1. Carries one output shaft of an underwater track drive and encloses its clutch-brake in oil, down to 8 m. 60 a year.
2. Datum: z runs outward along the shaft from the gear case's middle.
3. Gear case: 90 mm bore from z 14, face at z 44, four M6 on radius 52. A bearing shield inside it ends at z 29 and must be clamped there. A 3 mm dowel on radius 42, opposite the clutch's lead, stands 4 mm out of the shield and must enter the housing, to keep the shield from turning.
4. Clutch: 66 in diameter from z 29. Its brake ring, 77.8 in diameter, seats at z 90 with three M4 on radius 31.5 and holds 40 N m. A lead enters at z 58 through an M12 gland.
5. Shaft: 20 mm, in two 6004 bearings (42 x 12) at z 104 and 165. Seals: 35 x 7 for the oil, 40 x 7 for the water.
6. The track pulley's circlip is at z 202.
7. Room: radius 62 at the flange, 48 from z 85, 30 from z 118.

Every face that matters is round and on one axis, so the housing is turned from 6061 bar and hard anodised.

Its spigot reaches z 29 and presses on the shield. The flange is set 0.1 mm clear of the case, so the screws clamp the shield and not the flange. An O-ring in the spigot keeps the oil in.

Inside, a 78 mm room takes the clutch and ends in the brake ring's seat at z 90. One 42 mm bore then runs through both bearing places, which keeps them in line, and a circlip groove closes it at the inner end. Beyond it come the 35 and 40 mm seal seats, with room for grease between the seals.

Outside, the body is 92 over the clutch and tapers to 52 by z 113, ahead of the narrow part of the room. It ends at z 198, short of the circlip. A milled flat gives the gland a square face.

CAD program (build123d, mm):

```python
"""Axle housing."""

import math
from typing import NamedTuple
from build123d import *

UP = (0, 0, 1)
DOWN = (0, 0, -1)
LEFT = (-1, 0, 0)
PITCH = {3: 0.5, 4: 0.7, 5: 0.8, 6: 1, 8: 1.25, 10: 1.5, 12: 1.5, 20: 1.5}  # ISO coarse; M12 and M20 are fine, as on glands to EN 60423
CLEARANCE = {3: 3.4, 4: 4.5, 5: 5.5, 6: 6.6, 8: 9, 10: 11, 12: 13}
FIT = 0.06  # play of spigots and journals, taken off the shaft
SEAT_GRIP = 0.02
SEAT_PLAY = 0.02  # of H7 seats
O_RING_GROOVE = {2: (1.5, 2.65), 3: (2.5, 4.15)}  # cord: depth, width


class Holes(NamedTuple):
    """Like holes: their mouths, the way in, the drill and its full-diameter depth."""

    points: list
    along: tuple
    d: float
    depth: float
    thread: int = 0
    thread_depth: float = 0
    sink: float = 0
    blind: bool = False
    reamed: bool = False


class Turned(NamedTuple):
    """A round piece along z from start: runs of (diameter, end) or (diameter, last diameter, end), and grooves (diameter, start, width)."""

    start: float
    outside: list
    inside: list = ()
    grooves: list = ()
    inner_grooves: list = ()
    edge: float = 0.5


def clear(m, depth, along, points):
    return Holes(points, along, CLEARANCE[m], depth)


def tapped(m, depth, along, points):
    return Holes(points, along, round(m - PITCH[m], 1), depth, m, depth)


def tapped_blind(m, depth, along, points):
    return Holes(points, along, round(m - PITCH[m], 1), depth + math.ceil(3 * PITCH[m]), m, depth, blind=True)


def dowel_seats(d, depth, along, points, blind=True):
    return Holes(points, along, d - SEAT_GRIP, depth, blind=blind, reamed=True)


def o_ring_groove(d, middle, cord):
    depth, width = O_RING_GROOVE[cord]
    return d - 2 * depth, middle - width / 2, width


def circle_of(count, radius, z, first=0):
    return [(radius * math.cos(a), radius * math.sin(a), z) for a in (math.radians(first + 360 * k / count) for k in range(count))]


CASE_W = 88
CASE_BORE = 90
CASE_SCREW_R = 52
CLUTCH_Z = 29
CLUTCH_GLAND_Z, CLUTCH_FLAT, CLUTCH_FLAT_W = 58, 45, 28  # over the coil, which stands still
CLUTCH_ROOM_D, BRAKE_Z, BRAKE_SCREW_R = 78, 90, 31.5
SHIELD_DOWEL = (3, 10)
SHIELD_DOWEL_R = 42
SHIELD_DOWEL_OUT = 4
CAP_GAP = 0.1  # under the flange of the axle housing, so that its spigot clamps the shield
OUTPUT_BEARING_Z, OUTPUT_SEAL_Z = (104, 165), (180, 189)
AXLE_HOUSING = Turned(
    CLUTCH_Z,
    [(CASE_BORE - FIT, CASE_W / 2 + CAP_GAP), (118, CASE_W / 2 + 10), (92, 93), (92, 52, 113), (52, 198)],
    [(CLUTCH_ROOM_D, BRAKE_Z), (50, 98), (42 + SEAT_PLAY, OUTPUT_BEARING_Z[1] + 12), (30, OUTPUT_SEAL_Z[0]), (35, OUTPUT_SEAL_Z[1]), (40, 198)],  # two 6004 bearings slide in; a seal for the oil, grease, a seal for the water
    [o_ring_groove(CASE_BORE, 39, 3)],
    [(44.5, OUTPUT_BEARING_Z[0] - 1.85, 1.85)],  # DIN 472
    edge=0.8,
)
BRAKE_HOLES = tapped_blind(4, 8, UP, circle_of(3, BRAKE_SCREW_R, BRAKE_Z, 60))
SHIELD_DOWEL_HOLE = dowel_seats(SHIELD_DOWEL[0], SHIELD_DOWEL[1] - SHIELD_DOWEL_OUT + 1, DOWN, [(-SHIELD_DOWEL_R, 0, CLUTCH_Z)])
HOUSING_DOWEL_HOLE = Holes(SHIELD_DOWEL_HOLE.points, UP, SHIELD_DOWEL[0] + 0.2, SHIELD_DOWEL_OUT + 0.5, blind=True)
AXLE_HOUSING_HOLES = clear(6, 10, DOWN, circle_of(4, CASE_SCREW_R, CASE_W / 2 + 10, 45))
CLUTCH_GLAND_HOLE = tapped(12, 8, LEFT, [(CLUTCH_FLAT, 0, CLUTCH_GLAND_Z)])


def seats(holes, lift=0):
    """A place at each hole's mouth, with z pointing out of it."""
    out = -Vector(holes.along)
    return [Location(Plane(origin=Vector(point) + out * lift, z_dir=out)) for point in holes.points]


def drill(*groups):
    for holes in groups:
        r, wide = holes.d / 2, max(holes.sink, holes.thread, holes.d) / 2
        wall = [(wide, 0), (r, r - wide)] if holes.sink else [(wide, 0)]
        if holes.blind:
            wall += [(wide, -holes.thread_depth), (r, -holes.thread_depth), (r, -holes.depth), (0, -holes.depth - 0.6 * r)]
        else:
            wall += [(wall[-1][0], -holes.depth), (0, -holes.depth)]
        cutter = Solid.revolve(Face(Wire.make_polygon([(x, 0, z) for x, z in dict.fromkeys([(0, 0), *wall])])), 360, Axis.Z)
        with Locations(*seats(holes)):
            add(cutter, mode=Mode.SUBTRACT)


def contour(shape, inner=False):
    """(radius, z) along the outside or the bore of a round piece, with a chamfer on each square edge."""
    points, z = [], shape.start
    for run in shape.inside if inner else shape.outside:
        points += [point for point in ((run[0] / 2, z), (run[-2] / 2, run[-1])) if point not in points[-1:]]
        z = run[-1]
    metal = 1 if inner else -1
    ends = [(points[0][0] + 9 * metal, points[0][1]), *points, (points[-1][0] + 9 * metal, z)]
    line = []
    for before, (r, z), after in zip(ends, points, ends[2:]):
        blind_end = inner and after is ends[-1] and z < shape.outside[-1][-1]
        if before[1] == z and after[0] == r and (before[0] - r) * metal > 0.2:
            c = min(shape.edge, abs(before[0] - r) / 2)
            line += [(r + c * metal, z), (r, z + c)]
        elif after[1] == z and before[0] == r and (after[0] - r) * metal > 0.2 and not blind_end:
            c = min(shape.edge, abs(after[0] - r) / 2)
            line += [(r, z - c), (r + c * metal, z)]
        else:
            line.append((r, z))
    return line


def half_section(shape):
    outside = contour(shape)
    bore = contour(shape, inner=True) if shape.inside else [(0, shape.start)]
    if bore[-1][1] < outside[-1][1]:
        bore += [point for point in ((0, bore[-1][1]), (0, outside[-1][1])) if point != bore[-1]]
    with BuildSketch(Plane.XZ) as section:
        Polygon(*outside, *bore[::-1], align=None)
        for grooves, side in ((shape.grooves, Align.MIN), (shape.inner_grooves, Align.MAX)):
            for d, z, width in grooves:
                with Locations((d / 2, z)):
                    Rectangle(3, width, align=(side, Align.MIN), mode=Mode.SUBTRACT)
    return section.sketch


def flat(x, middle, length, turn=0):
    with Locations(Rot(0, 0, turn) * Pos(x, 0, middle)):
        Box(20, 100, length, align=(Align.MIN, Align.CENTER, Align.CENTER), mode=Mode.SUBTRACT)


with BuildPart() as housing:
    revolve(half_section(AXLE_HOUSING), Axis.Z)
    flat(CLUTCH_FLAT, CLUTCH_GLAND_Z, CLUTCH_FLAT_W)
    drill(AXLE_HOUSING_HOLES, CLUTCH_GLAND_HOLE, BRAKE_HOLES, HOUSING_DOWEL_HOLE)

result = housing.part
```
